Generator and circuit board of a pool cleaner must stay dry at 3 m depth, 30 kPa, in this box. Heights are from the chassis floor's top. A wet magnet disc, 40 mm across, turns outside one long side with its axis at height 46.5 mm; a dry disc follows it inside, and their faces are 5.2 mm apart. The wall between must touch neither. The board, 37 × 82 mm, lies at height 17.8 mm on four 2.2 mm screws, 28 × 72 mm apart, and has an 8 mm hole through which one of the generator's posts passes. The generator stands on two feet at height 25.3 mm, 52 mm apart, with 2.9 mm screws. Three 3.5 mm screws come up through the chassis floor. A flat lid closes the box at height 75.3 mm on a 2.5 mm O-ring, with 2.9 mm screws. Production is 20,000 a year.

The wall at the magnets decides this part. It must be non-magnetic, thin and stiff, so I mould the box in polycarbonate with 3 mm walls, which leaves about 1 mm to each disc. Hinged at floor and rim over 62 mm, a plain wall would bow 1.1 mm at 30 kPa and touch the dry disc. Two outside ribs, 4 mm high and set beside the wet disc, make it about twice as stiff, and the bow falls to about 0.55 mm.

The rim has a groove 3.1 mm wide and 1.95 mm deep, which squeezes the O-ring by 22 %. Ten screw bosses stand outside the seal, tied to the wall by gussets, so no screw hole can leak.

The three feet hang under the floor. Their pilot holes run up into thickened bosses and end blind, with a full wall above. Posts for board and generator rise from the floor, so everything goes in from above.

CAD program (build123d, mm):

```python
"""Dry housing. Heights here are from the ground under the tracks; the chassis floor's top, the brief's datum, is at z = 24.7. GEAR3 is the magnet discs' axis (y, z)."""

import math
from build123d import *

def polar(radius, angle, centre=(0, 0)):
    return centre[0] + radius * math.cos(math.radians(angle)), centre[1] + radius * math.sin(math.radians(angle))


def heading(a, b):
    return math.degrees(math.atan2(b[1] - a[1], b[0] - a[0]))


def meet(a, from_a, b, from_b, hand):
    """The point at those distances from a and b, to the left (1) or right (-1) of the line between them."""
    span = math.dist(a, b)
    return polar(from_a, heading(a, b) + hand * math.degrees(math.acos((from_a**2 + span**2 - from_b**2) / (2 * from_a * span))), a)


def apart(a, b, module):
    return module * (a + b) / 2


DRAFT = 1
LOW_DRAFT = 0.6
BIG, MID, SMALL, TINY = 4.8, 3.5, 2.9, 2.2  # thread-forming screws, A4
PILOT = 0.82
PC_PILOT = 0.87
BOSS = {BIG: 9.5, MID: 8, SMALL: 7, TINY: 5.5}
TRACK_PITCH = 11.7
TRACK_LUGS = 63
TRACK_BAND = 3.5
TREAD_H = 5.5
FRONT_RIBS = 31
REAR_RIBS = 36
FRONT_R, REAR_R = (ribs * TRACK_PITCH / (2 * math.pi) for ribs in (FRONT_RIBS, REAR_RIBS))
RUN = (TRACK_LUGS - (FRONT_RIBS + REAR_RIBS) / 2) * TRACK_PITCH / 2
WHEELBASE = RUN - (REAR_R - FRONT_R) ** 2 / RUN
REAR_AXLE = (WHEELBASE, REAR_R + TRACK_BAND / 2 + TREAD_H)
RING_M = 1.5
REAR_RING = 76
PINION_Z = 16
RING_SINK = 0.25
TUB_WALL = 2.7
FLOOR_Z = 22
FLOOR_TOP = FLOOR_Z + TUB_WALL
TURBINE = (112, 100)
FAST_M = 1
SLOW_M = 1.25
SMALL_Z = 18
LARGE_Z = 46
MIDDLE_Z = 36
AXLE_Z = 28
FIXED_AT = 115
STEER_AT = 62
GEAR3_AT = 200
FIRST_STEP = apart(SMALL_Z, LARGE_Z, FAST_M)
MIDDLE_STEP = apart(MIDDLE_Z, AXLE_Z, SLOW_M)
RING_STEP = apart(REAR_RING, -PINION_Z, RING_M) + RING_SINK
FIXED, STEER = polar(RING_STEP, FIXED_AT, REAR_AXLE), polar(RING_STEP, STEER_AT, REAR_AXLE)
GEAR4 = meet(FIXED, MIDDLE_STEP, STEER, MIDDLE_STEP, -1)
GEAR2 = meet(TURBINE, FIRST_STEP, GEAR4, apart(SMALL_Z, MIDDLE_Z, SLOW_M), -1)
GEAR3 = polar(FIRST_STEP, GEAR3_AT, GEAR2)
MAGNET_DISC_R = 20
DRY_X, DRY_Y, DRY_Z, DRY_TOP, DRY_WALL, DRY_CORNER, DRY_FLANGE = (59.6, 104.6), (32.2, 142.8), 35, 100, 3, 8, (4.2, 4)
DRY_CENTRE = (sum(DRY_X) / 2, sum(DRY_Y) / 2)
DRY_SIZE = (DRY_X[1] - DRY_X[0], DRY_Y[1] - DRY_Y[0])
DRY_LEGS = [(82, 42), (72, 133), (92, 133)]
DRY_PILOT_Z = 36.8
DRY_RIB = (2.6, 4)
DRY_SCREWS, DRY_BOSS_D = [(x, y) for x in (57, 107.2) for y in (30, 145)] + [(x, y) for x in (55, 109.2) for y in (58, 87, 116)], 5.8
GROOVE_W = 3.1
GROOVE_H = 1.95
GROOVE_LIP = 1.3
BOARD_Z = 42.5
BOARD_SCREWS = [(x, y) for x in (68, 96) for y in (43, 115)]
GEN_FOOT_X = 84
GEN_FEET = 26
GEN_FOOT_Z = (50, 57)


class Turned(BasePartObject):
    """A body of revolution about z through the points (radius, z)."""

    def __init__(self, *points, mode=Mode.ADD):
        super().__init__(Solid.revolve(Face(Wire.make_polygon([(r, 0, z) for r, z in points])), 360, Axis.Z), mode=mode)


class Boss(Turned):
    """A round boss, d across at root, that narrows by its draft toward tip; lead: a chamfer there."""

    def __init__(self, d, root, tip, draft=DRAFT, lead=0, mode=Mode.ADD):
        r, way = d / 2 - abs(tip - root) * math.tan(math.radians(draft)), math.copysign(lead, tip - root)
        super().__init__((0, root), (d / 2, root), *([(r, tip - way), (r - lead, tip)] if lead else [(r, tip)]), (0, tip), mode=mode)


class Bore(Turned):
    """A cored hole, d across at mouth, that narrows by its draft toward floor; lead: a chamfer at the mouth."""

    def __init__(self, d, mouth, floor, draft=0, lead=0, mode=Mode.SUBTRACT):
        r, way = d / 2 - abs(floor - mouth) * math.tan(math.radians(draft)), math.copysign(lead, floor - mouth)
        super().__init__((0, mouth), *([(d / 2 + lead, mouth), (d / 2, mouth + way)] if lead else [(d / 2, mouth)]), (r, floor), (0, floor), mode=mode)


class Pilot(Bore):
    """The hole in which a screw forms its thread."""

    def __init__(self, screw, mouth, floor, share=PILOT, mode=Mode.SUBTRACT):
        super().__init__(share * screw, mouth, floor, LOW_DRAFT, 0.4, mode)


class Raised(BasePartObject):
    """A sketch extruded from the height root to tip, narrowing by its draft."""

    def __init__(self, sketch, root, tip, draft=0, mode=Mode.ADD):
        way, solids = Vector(0, 0, tip - root), []
        for face in sketch.faces():
            face = face.moved(Location((0, 0, root)))
            face = face if face.normal_at().dot(way) > 0 else -face
            solids.append(Solid.extrude_taper(face, way, draft) if draft else Solid.extrude(face, way))
        super().__init__(Compound(solids), mode=mode)


def outline(*points):
    return Face(Wire.make_polygon(points))


def bar(a, b, width):
    """A straight rib from a to b."""
    way = heading(a, b)
    return outline(*(polar(width / 2, way + turn, end) for end, turn in ((a, 90), (a, -90), (b, -90), (b, 90))))


DRY_FLOOR = DRY_Z + DRY_WALL
GEN_POSTS = [(GEN_FOOT_X, GEAR3[0] + s * GEN_FEET) for s in (-1, 1)]


def dry_plan(grow=0):
    """The housing's outline at its rim."""
    flare = (DRY_TOP - DRY_Z) * math.tan(math.radians(LOW_DRAFT)) + grow
    with BuildSketch(mode=Mode.PRIVATE) as plan:
        with Locations(DRY_CENTRE):
            RectangleRounded(DRY_SIZE[0] + 2 * flare, DRY_SIZE[1] + 2 * flare, DRY_CORNER + grow)
    return plan.sketch


def dry_flange():
    with BuildSketch(mode=Mode.PRIVATE) as flange:
        add(dry_plan(DRY_FLANGE[0]))
        with Locations(*DRY_SCREWS):
            Circle(DRY_BOSS_D / 2)
    return flange.sketch


GROOVE_AT = GROOVE_LIP + GROOVE_W / 2 - DRY_WALL


def screw(d, length):
    head, high = 1.9 * d, 0.83 * d
    with BuildPart() as part:
        Turned((0, -length), (0.1 * d, -length), (d / 2, 0.8 * d - length), (d / 2, 0), (head / 2, 0), (head / 2, 0.58 * high), (head / 3, high), (0, high))
        with PolarLocations(0, 2, angular_range=180):
            Raised(bar((-0.5 * d, 0), (0.5 * d, 0), 0.22 * d), high, 0.4 * high, mode=Mode.SUBTRACT)
    return part.part


with BuildPart() as housing:
    Raised(dry_plan(), DRY_TOP, DRY_Z, LOW_DRAFT)
    Raised(dry_flange(), DRY_TOP, DRY_TOP - DRY_FLANGE[1], DRAFT)
    for side in (-1, 1):  # a rib on each side of the coupling
        y = GEAR3[0] + side * (MAGNET_DISC_R + 3.5)
        Raised(bar((DRY_X[0] - DRY_RIB[1] - 0.6, y), (DRY_X[0] + 1.5, y), DRY_RIB[0]), DRY_TOP - DRY_FLANGE[1], DRY_Z, 0.55)
    for x, y in DRY_SCREWS:  # a gusset ties each boss to the wall
        inward = (DRY_CENTRE[0], y) if DRY_Y[0] < y < DRY_Y[1] else (x + math.copysign(1, DRY_CENTRE[0] - x), y + math.copysign(1, DRY_CENTRE[1] - y))
        Raised(bar((x, y), polar(DRY_CORNER, heading((x, y), inward), (x, y)), 2.4), DRY_TOP - DRY_FLANGE[1], DRY_TOP - 8, DRAFT)
    Raised(dry_plan(-DRY_WALL), DRY_TOP, DRY_FLOOR, LOW_DRAFT, mode=Mode.SUBTRACT)
    Raised(dry_plan(GROOVE_AT + GROOVE_W / 2) - dry_plan(GROOVE_AT - GROOVE_W / 2), DRY_TOP, DRY_TOP - GROOVE_H, mode=Mode.SUBTRACT)
    with Locations(*DRY_SCREWS):
        Boss(DRY_BOSS_D - 0.15, DRY_TOP - DRY_FLANGE[1], DRY_TOP - 8, LOW_DRAFT)
        Pilot(SMALL, DRY_TOP, DRY_TOP - 8, PC_PILOT)
    with Locations(*DRY_LEGS):
        Boss(BOSS[MID] + 0.1, DRY_Z, FLOOR_TOP)
        Boss(BOSS[MID] - 1, DRY_FLOOR, DRY_PILOT_Z + DRY_WALL)
        Pilot(MID, FLOOR_TOP, DRY_PILOT_Z, PC_PILOT)
    with Locations(*BOARD_SCREWS):
        Boss(BOSS[TINY], DRY_FLOOR, BOARD_Z)
        Pilot(TINY, BOARD_Z, DRY_FLOOR - 1.3, PC_PILOT)
    with Locations(*GEN_POSTS):
        Boss(BOSS[SMALL], DRY_FLOOR, GEN_FOOT_Z[0])
        Pilot(SMALL, GEN_FOOT_Z[0], DRY_FLOOR, PC_PILOT)

result = housing.part
```
